A spraying head hangs on a tube under a drone's rotor. Its body is two shells that meet in the plane through the tube's and the motor's axes. Design the back one; the front one goes on last and comes off for service.

Datum: tube axis, top of the body; depths downward.
- Collar on the tube: 30 mm across down to 10 mm, with a 23 mm neck from 0 to 3, and 3 mm side holes, 4 mm deep, at 6.5.
- Motor: 36 mm across, depth 151 to 195, axis 50 mm inboard. It has a 13.9 mm spigot below and 3 mm side holes, 4 mm deep, at 173.
- Anti-drip valve: 12 mm outboard, hung by an 11.9 mm hexagon from depth 59.4 to 62, between two wider flanges.
- Feed nozzle: 6 mm with an 8 mm rib, 1.7 mm wide and 12 mm up from the tip. Its tip is 24 mm inboard at depth 200, and it leans 35 degrees outboard going up.
- Nothing may turn or rattle. Pesticide, rain. 80,000 a year.

Everything inside arrives finished and is mostly round, so the shell's work is to locate it. I mould it in glass-filled nylon with a 2.2 mm wall. All pockets open toward the parting plane, and no slides are needed.

The top edge lies in the collar's neck and carries the weight. It is 2.7 mm thick: at the wall's 2.2 mm it would sit 0.5 mm above the shoulder that should bear it, so the pegs would carry the head and it could rattle. The floor round the valve is 2.4 mm, as 2.2 mm would leave the valve 0.3 mm of play. Both are thickened inward and across the whole head, so the tool still draws. I ask the front shell's designer for the same two thicknesses. Two ribs, bored to 36 mm, cradle the motor, and its spigot passes the floor. Moulded 3 mm pegs enter the side holes of collar and motor and keep both from turning; a hexagonal opening does the same for the valve. A groove in the spout traps the nozzle's rib.

The outside is a round head over the valve and a rounded body that slants down to the motor, 198 mm high in all.

Three bosses with 2.3 mm pilot holes, 12 mm deep, take thread-forming screws through the front shell, so all three are driven from one side.

CAD program (CadQuery, mm):

```python
"""Atomizer back shell. The tube's axis is x = y = 0, the top of the body z = -200, and -x is inboard. Drawn at y < 0, then mirrored to y > 0."""

import math
import cadquery as cq

DRAFT = 1
COLLAR_D = 30
COLLAR_NECK = 23
SPRAY_TOP, SPRAY_STEP, SPRAY_BOTTOM, SPRAY_HALF, SPRAY_X, VALVE_X = -200, -262, -398, 23, -50, 12
SPRAY_BODY = [(SPRAY_TOP - 1, -24, 14, 15), (-234, -39, 8, 18), (-267, -55, -3, 20), (-300, -68, -11, 22), (-333, -74, -17, SPRAY_HALF), (-366, -75, -20, SPRAY_HALF), (SPRAY_BOTTOM, -74, -20, SPRAY_HALF)]
SPRAY_HEAD_D, SPRAY_WALL, VALVE_NECK = 42, 2.2, 12
HEAD_EDGE, HEAD_FLOOR = 2.7, 2.4  # thicker than the wall: they fill the collar's neck and the valve's
SPRAY_SCREWS = [(-26, -242), (-24, -302), (-55, -332)]
FEED_X = -24
FEED_SLANT = 35
FEED_RIB = 12
FEED_SPOUT = 18
PEG_D, COLLAR_PEG, MOTOR_PEG = 3, -206.5, 22
SIDE = "XZ"  # sketches in (x, z); its normal is -y


def slope(angle):
    return math.tan(math.radians(angle))


def outline(x0, x1, half, inset, z):
    """A rounded section of the body, drawn in by inset."""
    r = half - 0.5 - inset
    x0, x1, y = x0 + inset, x1 - inset, half - inset
    c = r * (1 - math.sqrt(0.5))
    return (
        cq.Workplane("XY", origin=(0, 0, z))
        .moveTo(x0, 0.5)
        .lineTo(x0, -0.5)
        .threePointArc((x0 + c, c - y), (x0 + r, -y))
        .lineTo(x1 - r, -y)
        .threePointArc((x1 - c, c - y), (x1, -0.5))
        .lineTo(x1, 0.5)
        .threePointArc((x1 - c, y - c), (x1 - r, y))
        .lineTo(x0 + r, y)
        .threePointArc((x0 + c, y - c), (x0, 0.5))
        .close()
        .val()
    )


def pad(length, width, x, z, depth0, depth1, draft=DRAFT):
    """A rectangle on SIDE at depth0, drawn out to depth1 and narrowing by the draft."""
    height = depth1 - depth0
    inset = height * slope(draft)
    return (
        cq.Workplane(SIDE, origin=(x, -depth0, z))
        .rect(length, width)
        .workplane(offset=height)
        .rect(length - 2 * inset, width - 2 * inset)
        .loft(ruled=True)
    )


def boss(spots, d, z0, z1, draft=DRAFT):
    """Round bosses or cored holes on SIDE: d across at z0, narrowing toward z1."""
    height = abs(z1 - z0)
    cone = cq.Solid.makeCone(d / 2, d / 2 - height * slope(draft), height, cq.Vector(0, 0, z0), cq.Vector(0, 0, z1 - z0))
    return cq.Workplane(SIDE).pushPoints(spots).eachpoint(lambda loc: cone.moved(loc), True)


def turned(profile):
    """A profile of (radius, z), revolved."""
    return cq.Workplane("XZ").polyline(profile).close().revolve(360, (0, 0, 0), (0, 1, 0))


def feed(profile):
    """A turned profile on the slanted axis of the feed."""
    return turned(profile).rotate((0, 0, 0), (0, 1, 0), FEED_SLANT).translate((FEED_X, 0, SPRAY_BOTTOM - 2))


SPRAY_MOTOR_D, SPRAY_MOTOR_H = 36, 44
SPRAY_MOTOR_Z = SPRAY_BOTTOM + 3


def spray_body(inset):
    """The half at y < 1: a round head over the valve, and a rounded body that slants down to the motor."""
    circles = [
        cq.Workplane(cq.Plane((x, 0, z), (0, 1, 0), (0, 0, 1))).circle(SPRAY_HEAD_D / 2 - inset).val()
        for x, z in ((0, SPRAY_TOP - inset), (VALVE_X, SPRAY_STEP + inset))
    ]
    edge, floor = (HEAD_EDGE, HEAD_FLOOR) if inset else (0, 0)
    head = (cq.Solid.makeLoft(circles), SPRAY_STEP + 0.05 + floor, SPRAY_TOP - 0.05 - edge)

    sections = [outline(x0, x1, half, inset, z) for z, x0, x1, half in SPRAY_BODY]
    body = (cq.Solid.makeLoft(sections), SPRAY_BOTTOM + 0.05 + inset, SPRAY_BODY[0][0] - 0.05 - inset)

    head, body = (
        cq.Workplane(obj=solid)
        .intersect(pad(200, top - bottom, 0, (top + bottom) / 2, -1, 30))
        .faces("<Z or >Z")
        .edges("not >Y")
        .fillet(3.2 - inset)
        for solid, bottom, top in (head, body)
    )
    return head.union(body)


def spray_skin():
    spout = feed([(0, 5), (4, 6), (6, 8), (6, FEED_SPOUT - 0.4), (0, FEED_SPOUT)])  # the spout holds the feed nozzle
    half = cq.Workplane(SIDE, origin=(0, 0, -300)).rect(300, 300).extrude(60)
    return spray_body(0).union(spout).intersect(half)


def spray_room():
    """All that is hollow in a shell"""
    room = spray_body(SPRAY_WALL)
    for z in (10, 34):  # cradles of the motor
        room = room.cut(pad(32, 1.4, SPRAY_X, SPRAY_MOTOR_Z + z, 10, SPRAY_HALF, draft=-0.6))
    room = room.cut(boss(SPRAY_SCREWS, 5.4, 0, SPRAY_HALF, -0.6))
    room = room.union(boss(SPRAY_SCREWS, 2.3, 0, 12, 0.5))
    room = room.union(cq.Workplane("XY", origin=(SPRAY_X, 0, SPRAY_MOTOR_Z)).circle(SPRAY_MOTOR_D / 2).extrude(SPRAY_MOTOR_H))
    for x, z, d in ((0, SPRAY_TOP, COLLAR_NECK), (SPRAY_X, SPRAY_BOTTOM, 14)):
        room = room.union(turned([(0, 5), (d / 2, 4), (d / 2, -4), (0, -5)]).translate((x, 0, z)))
    room = room.union(cq.Workplane("XY", origin=(VALVE_X, 0, SPRAY_STEP - 1)).polygon(6, 2 * VALVE_NECK / math.sqrt(3)).extrude(5))
    room = room.union(feed([(0, -2), (3, -1), (3, FEED_RIB - 1.1), (4.1, FEED_RIB - 0.9), (4.1, FEED_RIB + 0.9), (3, FEED_RIB + 1.1), (3, FEED_SPOUT + 1), (0, FEED_SPOUT + 2)]))
    for spot, d in (((0, COLLAR_PEG), COLLAR_D), ((SPRAY_X, SPRAY_MOTOR_Z + MOTOR_PEG), SPRAY_MOTOR_D)):  # pegs against turning
        room = room.cut(boss([spot], PEG_D, SPRAY_HALF, d / 2 - 3, 0.5))
    return room


piece = spray_skin().cut(spray_room())

result = piece.mirror("XZ")
```
